A gripper's 25 mm tube stands with its 30 mm foot in an aluminium housing, and this part must clamp it there. From the housing's front face, the top of the foot lies 11 mm down, with a 0.8 mm fillet where it meets the tube. The housing is 39 mm outside and has an M32 × 1.5 internal thread over its first 10.5 mm. Two brass-tipped screws come in radially 5.5 mm down and must find thread to press on. The tube brings 25 N m of bending, which the foot's seat, a ring 29 mm outside and 17 mm inside, must carry without lifting. Fitters tighten it with a hook spanner passed over the tube. Heat and scale reach it. Quantity: 300 a year.

To keep a ring seat of 29 mm outside and 17 mm inside closed under 25 N m, the clamp force must be about 5.1 kN. That takes some 33 N m of tightening, so I want a stout threaded gland. It is turned in stainless 303, which cuts cleanly and doesn't rust under scale.

The threaded part reaches 11.5 mm below the rim. It meets the foot while the rim still stands 0.5 mm off the housing, so the whole force goes into the foot. A chamfer at the tip's bore clears the tube's fillet, leaving a ring from 26.7 to 29.9 mm in contact: 5.1 kN on 142 mm² is 36 MPa. The bore is 25.1 mm.

The rim matches the housing at 39 mm and is 8 mm thick. Three notches 7 mm wide and 2.5 mm deep take the spanner. A 2.5 mm relief under the rim ends the thread, well above the lock screws. The face also carries three arc slots and a low boss.

The part in OpenSCAD (millimetres):

```openscad
// Collar. Z = 0 is the rim's underside, 0.5 mm outside the housing's front face; Z points out of the housing.

$fn = 96;
eps = 0.01;

NOSE_THREAD = [32, 1.5];
EDGE = 0.5;  // chamfer on outer edges
SMALL_LEAD = 0.3;
BARREL_L = 54;
FLANGE_T = 13;
NOSE_L = 49;
NOSE_D = 39;
TUBE_SEAT_Z = 30.5;
TUBE_D = 25;
FOOT_L = 7.5;
SHOULDER_R = 0.8;
COLLAR_GAP = 0.5;
COLLAR_L = 8;
COLLAR_BOSS_D = 29;
COLLAR_BOSS_L = 2.5;
COLLAR_PLAY = 0.1;
COLLAR_RELIEF = 2.5;
NOTCHES = 3;
NOTCH_W = 7;
NOTCH_DEPTH = 2.5;
ARC_R = 16.5;
ARC_W = 3;
ARC_DEPTH = 3;
ARC_ANGLE = 72;
BARREL_AT = FLANGE_T;
NOSE_AT = BARREL_AT + BARREL_L;
TUBE_AT = NOSE_AT + TUBE_SEAT_Z;
COLLAR_AT = NOSE_AT + NOSE_L + COLLAR_GAP;
NOTCH_ANGLES = [for (k = [0 : NOTCHES - 1]) 90 + k * 360 / NOTCHES];
ARC_STARTS = [for (a = NOTCH_ANGLES) a + 180 / NOTCHES - ARC_ANGLE / 2];

// A diameter just under an outside thread's root, for its chamfer and relief.
function root_d(thread) = round(10 * (thread[0] - 1.4 * thread[1])) / 10;

// Points along an arc, without its last one.
function arc(centre, r, from, to, steps) =
    [for (i = [0 : steps - 1])
        let (a = from + (to - from) * i / steps)
        centre + r * [cos(a), sin(a)]];

// The section to revolve about Z, from its corners as [diameter, z].
module half_section(profile) {
    polygon([for (p = profile) [p[0] / 2, p[1]]]);
}

// A round-ended slot along an arc about the origin, from the x axis on.
module slot_arc(r, angle, width) {
    polygon(concat(
        arc([0, 0], r + width / 2, 0, angle, 24),
        arc(r * [cos(angle), sin(angle)], width / 2, angle, angle + 180, 24),
        arc([0, 0], r - width / 2, angle, 0, 24),
        arc([r, 0], width / 2, 180, 360, 24)
    ));
}

COLLAR_TOP = COLLAR_L + COLLAR_BOSS_L;
COLLAR_TIP = TUBE_AT + FOOT_L - COLLAR_AT;
COLLAR_BORE = TUBE_D + COLLAR_PLAY;
COLLAR_OUTSIDE = [
    [root_d(NOSE_THREAD), COLLAR_TIP],
    [NOSE_THREAD[0], COLLAR_TIP + 1],
    // thread relief
    [NOSE_THREAD[0], -COLLAR_RELIEF],
    [root_d(NOSE_THREAD), -COLLAR_RELIEF],
    [root_d(NOSE_THREAD), 0],
    // rim
    [NOSE_D - 2 * SMALL_LEAD, 0],
    [NOSE_D, SMALL_LEAD],
    [NOSE_D, COLLAR_L - EDGE],
    [NOSE_D - 2 * EDGE, COLLAR_L],
    // boss
    [COLLAR_BOSS_D, COLLAR_L],
    [COLLAR_BOSS_D, COLLAR_TOP - 2 * EDGE],
    [COLLAR_BOSS_D - 4 * EDGE, COLLAR_TOP]
];
COLLAR_INSIDE = [
    [COLLAR_BORE, COLLAR_TOP],
    [COLLAR_BORE, COLLAR_TIP + SHOULDER_R],
    [COLLAR_BORE + 2 * SHOULDER_R, COLLAR_TIP]
];

module collar() {
    difference() {
        rotate_extrude()
            half_section(concat(COLLAR_OUTSIDE, COLLAR_INSIDE));

        // notches through the rim
        for (a = NOTCH_ANGLES)
            rotate([0, 0, a])
                translate([NOSE_D / 2 - NOTCH_DEPTH, -NOTCH_W / 2, -eps])
                    cube([2 * NOTCH_DEPTH, NOTCH_W, COLLAR_L + 2 * eps]);

        // arc slots in the rim's face
        for (start = ARC_STARTS)
            translate([0, 0, COLLAR_L - ARC_DEPTH])
                rotate([0, 0, start])
                    linear_extrude(height = ARC_DEPTH + eps)
                        slot_arc(ARC_R, ARC_ANGLE, ARC_W);
    }
}

collar();
```
